- Back-of-hand half of a toy robot's closed left fist. It must read as four knuckles.
- Datum: outer face of the forearm's end wall, on the forearm's axis; distances run forward.
- Forearm: closes in two halves round the wrist. Its end wall is 1.5 mm thick with a hexagon hole, 12.1 mm across flats, two corners in line with the fist's seam.
- Palm half: meets on the plane through the axis. At the seam it is 20.4 mm wide at the wrist, 23 mm at the knuckles, and ends 17 mm ahead. It has two 1.8 mm pins, 2.5 mm long, at 8.5 ahead and 5.6 either side.
- Load: 90 N pull along the forearm, 0.34 N m twist.
- Indoors; 100,000 a year.

The forearm closes round the wrist, so the fist can carry a fixed neck. Each half has half a hexagon, 12 mm across flats, which stops it from turning, and half a 17 mm flange, 1.5 mm thick, behind the end wall. With its 8.6 mm bore the complete neck has 67 mm² of section, so 90 N gives 1.4 MPa. The weak place is elsewhere: the whole hand is estimated at about 85 N with the shoulder held, 5 N under the load. It must hold 90 N in a pull test of the first mouldings, or be strengthened where it gives, before any is sold.

The piece is moulded in ABS and drawn straight off the seam. Knuckles 5.5 mm apart and a panel on the back of the hand are raised 10 mm from the seam, all with draft. The inside is cored to leave walls of roughly 1 to 2.7 mm, since a solid fist would sink.

Two sockets in 4 mm bosses take the palm's pins and line up the seam for cementing.

The model, in CadQuery:

```python
"""Fist back.

The origin lies on the forearm's axis, 5 mm ahead of the end wall's outer face.
Forward is -y; x rises from the seam to the back of the hand.
"""

import math
import cadquery as cq

WALL = 1.5
SKIN = 1.2  # thinnest wall at the back of the hand
DOWEL = (1.8, 2.5, 4)  # pins of cemented halves: diameter, reach, socket
ARM_D = 17
FIST_DOWELS = [(-3.5, 5.6), (-3.5, -5.6)]
KEY_AF = 12  # hexagon neck, across flats
KEY_L = 1.9
KEY_FLANGE = 1.5
KEY_BORE = 8.6
FIST_WRIST = 4.9
FIST_TIP = -12
FIST_HALF = 11.4
FIST_BACK = 10
FINGER_W = 5.5


def tan(angle):
    return math.tan(math.radians(angle))


def pad(front, rear, start, end, draft, edge, inset=0):
    """A block raised in x from start to end. It narrows by the draft, and ends in a chamfered edge.

    Front and rear each give y, half the width, and the corner radius.
    """
    (y0, half0, r0), (y1, half1, r1) = front, rear
    slope = (half1 - half0) / (y1 - y0)
    narrow = inset + tan(draft) * (end - start - edge)
    sections = []
    for x, i in [(start, inset), (end - edge, narrow), (end, narrow + edge)]:
        shift = i * math.hypot(1, slope)
        a = half0 + slope * i - shift
        b = half1 - slope * i - shift
        section = (
            cq.Sketch()
            .polygon([(y0 + i, -a), (y1 - i, -b), (y1 - i, b), (y0 + i, a), (y0 + i, -a)])
            .vertices("<X").fillet(max(r0 - i, 0.1))
            .reset()
            .vertices(">X").fillet(max(r1 - i, 0.1))
            .reset()
        )
        sections.append(section.moved(cq.Location((0, 0, x))))
    return cq.Workplane("YZ").placeSketch(*sections).loft(ruled=True)


def dowel(at):
    """A socket for the pin of the other cemented half."""
    r, socket = DOWEL[0] / 2, DOWEL[2] / 2
    depth = FIST_BACK - 1.8
    return (
        cq.Workplane("XY", origin=(0, *at))
        .polyline([(0, r + 0.25), (0, socket), (depth, socket + 0.08), (depth, r - 0.02), (0.3, r + 0.04)])
        .close()
        .revolve(360, (0, 0, 0), (1, 0, 0))
    )


def keyed_end():
    """Half a hexagon neck and its flange, along y from the wrist, with the hexagon's corners on the seam."""
    corner, r = KEY_AF / math.sqrt(3), ARM_D / 2
    neck = (
        cq.Workplane("XZ", origin=(0, FIST_WRIST + KEY_L + 0.5, 0))
        .polyline([(0, -corner), (KEY_AF / 2, -corner / 2), (KEY_AF / 2, corner / 2), (0, corner)])
        .close()
        .extrude(KEY_L + 1)
    )
    flange = (
        cq.Workplane("ZY", origin=(0, FIST_WRIST, 0))
        .polyline([(0, KEY_L - 0.2), (r, KEY_L + 0.05), (r, KEY_L + KEY_FLANGE - 0.1), (0, KEY_L + KEY_FLANGE + 0.15)])
        .close()
        .revolve(180, (0, 0, 0), (0, 1, 0))
    )
    return neck.union(flange)


def fist_room(wall=SKIN):
    """The hollow in half the fist, and the bore through its wrist."""
    half = FIST_HALF - 0.7 - wall
    room = pad((FIST_TIP + 1.5 + wall, half, 1.5), (FIST_WRIST - WALL, half, 1.5), -1, FIST_BACK - 1 - wall, 2, 1.5)
    length = FIST_WRIST + KEY_L + KEY_FLANGE + 1
    bore = cq.Workplane("XZ", origin=(0, length, 0)).circle(KEY_BORE / 2).extrude(length)
    return room.union(bore)


fingers = [(k - 1.5) * FINGER_W for k in range(4)]
fist = pad((FIST_TIP + 1.4, FIST_HALF + 0.1, 1.5), (FIST_WRIST, FIST_HALF - 1.2, 3), 0, FIST_BACK - 1, 2, 1.2)

half = FINGER_W / 2 - 0.1
lower_joint = pad((FIST_TIP, half, 1.3), (FIST_TIP + 4, half, 1.3), 0, FIST_BACK * 0.48, 3, 0.6)
upper_joint = pad((FIST_TIP + 0.75, half, 1.3), (FIST_TIP + 6.4, half, 1.3), FIST_BACK * 0.3, FIST_BACK, 3, 0.8, inset=0.1)
for z in fingers:
    fist = fist.union(lower_joint.translate((0, 0, z))).union(upper_joint.translate((0, 0, z)))

fist = fist.union(pad((FIST_TIP + 7.6, 7.5, 2), (FIST_WRIST - 2.4, 7.5, 2), FIST_BACK * 0.6, FIST_BACK, 3, 0.7))
fist = fist.union(keyed_end()).cut(fist_room())
for at in FIST_DOWELS:
    fist = fist.union(dowel(at))

result = fist
```
